- Job: on a four-barrel carburetor, pass the primary throttle shaft's turn to a loose lever that opens the second pair of throttles, after 46° of free turn from fast idle.
- Datum: shaft axis, x right, y up, seen from outside; depths run outward from a boss face. Opening is anticlockwise.
- Turns on a 7.95 mm shaft, between the boss and a 12 mm hub at depth 2.0.
- Loose lever: depth 11.5 to 13. Its edge, at x -12 to -13.4, y -4.7, is met after the 46°. Another lever starts at depth 15.
- Spring: coil 16.4 mm outside, from depth 2. Its 1.7 mm leg passes x 11, y -3.5 at depth 2.9 and pushes anticlockwise with 360 to 620 Nmm.
- Stop on the shaft's own lever: an edge at x -2.35, y -11 to -13, from depth 5.5 outward.
- Under the bonnet, oily and damp. 30,000 a year.

Three things have to be touched at different depths: a spring leg, a stop and the loose lever. One flat blank with three tangs, all bent the same way, reaches them, so I blank and form it from 1.5 mm DC01 strip and zinc plate it. The 8.1 mm hole runs freely on the shaft, and 1.5 mm leaves 0.5 mm of float in the 2 mm gap.

The driving tang stands at 129°, which is 46° short of the loose lever's edge. It ends at about depth 14.3, past that lever but clear of the next. When the second pair is locked, 620 Nmm at 12 mm is 52 N, about 9 mm above the bend. The tang is 11.5 mm wide in the direction of the push, so it sees only 14 MPa.

The stop tang is 4 mm wide. At rest it carries about 30 N, some 5 mm above its bend, or 37 MPa. A 6 mm tang at 5° takes the spring's leg on its edge.

The part in FreeCAD (millimetres):

```python
"""Dog. Loose on the primary shaft. Its spring holds it against the stop on the shaft's own lever; its wide tang picks up the loose lever."""

from math import acos, atan2, cos, degrees, hypot, radians, sin

import FreeCAD as App
import Part
from FreeCAD import Vector

SHAFT = 8
LEVER = 1.5
DOG_TANG = 129


def swing(point, angle):
    """A point turned anticlockwise about the origin."""
    c, s = cos(radians(angle)), sin(radians(angle))
    return Vector(c * point[0] - s * point[1], s * point[0] + c * point[1], 0)


def tab(start, heading, width, height, t=LEVER):
    """A tab folded square up, with its root; height is what stands beyond the bend."""
    y = -width / 2
    top = 2 * t + height
    k = sin(radians(45))

    outer_bend = Part.Arc(
        Vector(0, y, 0),
        Vector(2 * t * k, y, 2 * t * (1 - k)),
        Vector(2 * t, y, 2 * t),
    ).toShape()
    upright = Part.makePolygon([
        Vector(2 * t, y, 2 * t),
        Vector(2 * t, y, top),
        Vector(t, y, top),
        Vector(t, y, 2 * t),
    ])
    inner_bend = Part.Arc(
        Vector(t, y, 2 * t),
        Vector(t * k, y, t * (2 - k)),
        Vector(0, y, t),
    ).toShape()
    root = Part.makePolygon([
        Vector(0, y, t),
        Vector(-2.5, y, t),
        Vector(-2.5, y, 0),
        Vector(0, y, 0),
    ])
    profile = Part.Wire([outer_bend] + upright.Edges + [inner_bend] + root.Edges)
    body = Part.Face(profile).extrude(Vector(0, width, 0))

    # the two top corners, at either end of the width
    corners = [
        e for e in body.Edges
        if e.CenterOfMass.z > top - 0.01 and abs(e.CenterOfMass.y) > 0.01
    ]
    body = body.makeFillet(0.8, corners)
    body.rotate(Vector(0, 0, 0), Vector(0, 0, 1), heading)
    body.translate(start)
    return body


# where the straight sides leave the round, either side of the wide tang
out = degrees(atan2(5.75, 9) + acos(8.5 / hypot(9, 5.75)))

sides = Part.makePolygon([
    swing((8.5, 0), DOG_TANG - out),
    swing((9, -5.75), DOG_TANG),
    swing((9, 5.75), DOG_TANG),
    swing((8.5, 0), DOG_TANG + out),
])
rim = Part.Arc(
    swing((8.5, 0), DOG_TANG + out),
    swing((-8.5, 0), DOG_TANG),
    swing((8.5, 0), DOG_TANG - out),
).toShape()
flat = Part.Face(Part.Wire(sides.Edges + [rim])).extrude(Vector(0, 0, LEVER))
flat = flat.fuse(Part.makeBox(4, 9, LEVER, Vector(-6.4, -9, 0)))

result = (
    flat
    .fuse(tab(swing((10, 0), DOG_TANG), DOG_TANG, 11.5, 11))
    .fuse(tab(swing((9.5, 0), 5), 5, 6, 7))
    .fuse(tab(Vector(-4.4, -9.5, 0), -90, 4, 7.5))
    .cut(Part.makeCylinder((SHAFT + 0.1) / 2, LEVER))
    .removeSplitter()
)
Part.show(result)
```
